One of two linked air rudders on a model airboat; this one is driven by the servo. Datum: its upright turning axis, with z 0 on the upper face of the lower pivot plate, in mm.

- Pivots: 2 mm pins, 14 long, one through the plate and one through a lug whose underside is at z 118.
- Tie rods to the other rudder: M2 ball studs 18 aft of the axis, seats at z 8 (stud upward) and z 113 (stud downward), threads 5 long.
- Pushrod: M2 ball stud with a nut, 19.5 to port, seat at z 8.

It swings 28° each way. The 127 mm propeller ahead has its axis at z 82, 36.5 to port. Air load is up to 3.2 N; the pushrod gives 16 N at stall. Wet, 0 to 45 °C, 3,000 a year.

Blade, stock and tiller are one ABS injection moulding, so the servo's force crosses no joint.

The blade runs from z 8 to 113. At this distance from the propeller's axis the slipstream spans about z 30 to 134, so the blade meets 83 mm of it. Its chord is 43.5 mm, and it thins from 3.6 mm to 1.4 mm at the trailing edge.

The 4.4 mm stock is drilled 7 mm deep at each end for the pins, which are glued in. It stops 0.8 mm below the lug, so it can't bind. Bosses of the same width, 9 mm long, take the tie rods' studs.

The tiller is 2.5 mm thick and widens to about 9 mm at the blade. There 16 N at 17 mm makes about 8 MPa, well inside what ABS carries.

The model, in build123d:

```python
"""Starboard rudder. Its turning axis is x = y = 0, with port toward +x; z counts from the boat's keel, so the upper face of the lower pivot plate is at z = 26."""

from math import radians, tan
from build123d import *

DRAFT = 1
FLOOR = 24
M2 = 2
M2_CORE = 1.6
BAR_Z = 148
STUD_TAP_DEEP, STUD_DRILL_DEEP = 6, 7.5
RUDDER_CHORD = 43.5
RUDDER_FOOT = 34
RUDDER_HEAD = 139
RUDDER_HEEL, RUDDER_TAPER_Z, RUDDER_ROOT_T, RUDDER_EDGE_T, STOCK_D = 24, 68, 3.6, 1.4, 4.4
TIE_ARM, TILLER_ARM, TILLER_T, TILLER_END_D, STUD_BOSS_L = 18, 19.5, 2.5, 5, 9
PIN_IN = 7
PIN_BORE = 2.1
PIN_SEAT = 2.05
PIN_MOUTH = 2.9
END_PLAY = 0.8
TRANSOM_T = 2
PIVOT_BLOCK = 8
STOCK_FOOT, STOCK_HEAD = FLOOR + TRANSOM_T + 0.1, BAR_Z - PIVOT_BLOCK / 2 - END_PLAY
FAR = 130


def slope(angle):
    return tan(radians(angle))


def rod(a, b, d, end_d=None):
    """A round bar from a to b, tapered if it has a second diameter."""
    way = Vector(b) - Vector(a)
    base = Plane(a, z_dir=way)
    return Solid.make_cone(d / 2, end_d / 2, way.length, base) if end_d else Solid.make_cylinder(d / 2, way.length, base)


def rounded_outline(corners):
    """A face through corners (x, y, radius); a corner with no radius stays sharp."""
    with BuildSketch(mode=Mode.PRIVATE) as outline:
        turn = sum(a[0] * b[1] - b[0] * a[1] for a, b in zip(corners, corners[1:] + corners[:1]))
        Polygon(*[c[:2] for c in (corners if turn > 0 else corners[::-1])], align=None)
        for x, y, *radius in corners:
            if radius and radius[0] > 0:
                fillet(outline.vertices().sort_by_distance((x, y, 0))[0], radius[0])
    return outline.sketch


def across(corners, half=FAR):
    """A side profile (y, z, radius) drawn right across the boat."""
    return extrude(Plane.YZ * rounded_outline(corners), half, both=True, mode=Mode.PRIVATE)


def along(corners, aft, fore):
    """A cross section (x, z, radius) drawn forward from aft to fore."""
    return extrude(Plane.XZ.offset(-aft) * rounded_outline(corners), aft - fore, mode=Mode.PRIVATE)


PIN_SEATS = [(Vector(0, 0, STOCK_FOOT), Vector(0, 0, 1)), (Vector(0, 0, STOCK_HEAD), Vector(0, 0, -1))]
STUD_SEATS = [(Vector(0, TIE_ARM, RUDDER_FOOT), Vector(0, 0, 1)), (Vector(0, TIE_ARM, RUDDER_HEAD), Vector(0, 0, -1))]


def rudder_moulding(tiller):
    """A rudder about its own axis, trailing toward +y, at its height in the boat."""
    with BuildPart(mode=Mode.PRIVATE) as blade:
        with BuildSketch(Plane.XY.offset(RUDDER_FOOT)):
            Polygon((RUDDER_ROOT_T / 2, 0), (RUDDER_EDGE_T / 2, RUDDER_CHORD), (-RUDDER_EDGE_T / 2, RUDDER_CHORD), (-RUDDER_ROOT_T / 2, 0), align=None)
        extrude(amount=RUDDER_HEAD - RUDDER_FOOT)
        add(across([(0, RUDDER_FOOT), (RUDDER_HEEL, RUDDER_FOOT, 3), (RUDDER_CHORD, RUDDER_TAPER_Z, 25), (RUDDER_CHORD, RUDDER_HEAD, 2), (0, RUDDER_HEAD)]), mode=Mode.INTERSECT)
        add(rod((0, 0, STOCK_FOOT), (0, 0, STOCK_HEAD), STOCK_D))
        for at, way in STUD_SEATS:
            add(rod(at, at + way * STUD_BOSS_L, STOCK_D))
        if tiller:
            rise, reach, half = TILLER_ARM * slope(DRAFT / 2), TILLER_ARM + TILLER_END_D / 2, TILLER_END_D / 2
            with BuildPart(mode=Mode.PRIVATE) as arm:
                add(along([(0, RUDDER_FOOT - rise), (2 * TILLER_ARM, RUDDER_FOOT + rise), (2 * TILLER_ARM, RUDDER_FOOT + TILLER_T - rise), (0, RUDDER_FOOT + TILLER_T + rise)], 10, -10))
                extrude(rounded_outline([(0, -half - 0.3), (reach, -half, half - 0.3), (reach, half, half - 0.3), (0, TILLER_END_D + 2)]), RUDDER_HEAD, mode=Mode.INTERSECT)
            add(arm.part)
    return blade.part


tiller = True

with BuildPart() as blade:
    add(rudder_moulding(tiller))
    for at, way in PIN_SEATS:
        add(rod(at, at + way * PIN_IN, PIN_SEAT), mode=Mode.SUBTRACT)
        add(rod(at, at + way * (PIN_MOUTH - PIN_SEAT) / 2, PIN_MOUTH, PIN_SEAT), mode=Mode.SUBTRACT)
    for at, way in STUD_SEATS:
        add(rod(at, at + way * STUD_TAP_DEEP, M2), mode=Mode.SUBTRACT)
        add(rod(at, at + way * STUD_DRILL_DEEP, M2_CORE), mode=Mode.SUBTRACT)
    if tiller:
        with Locations((TILLER_ARM, 0, RUDDER_FOOT)):
            Hole(PIN_BORE / 2)

result = blade.part
```
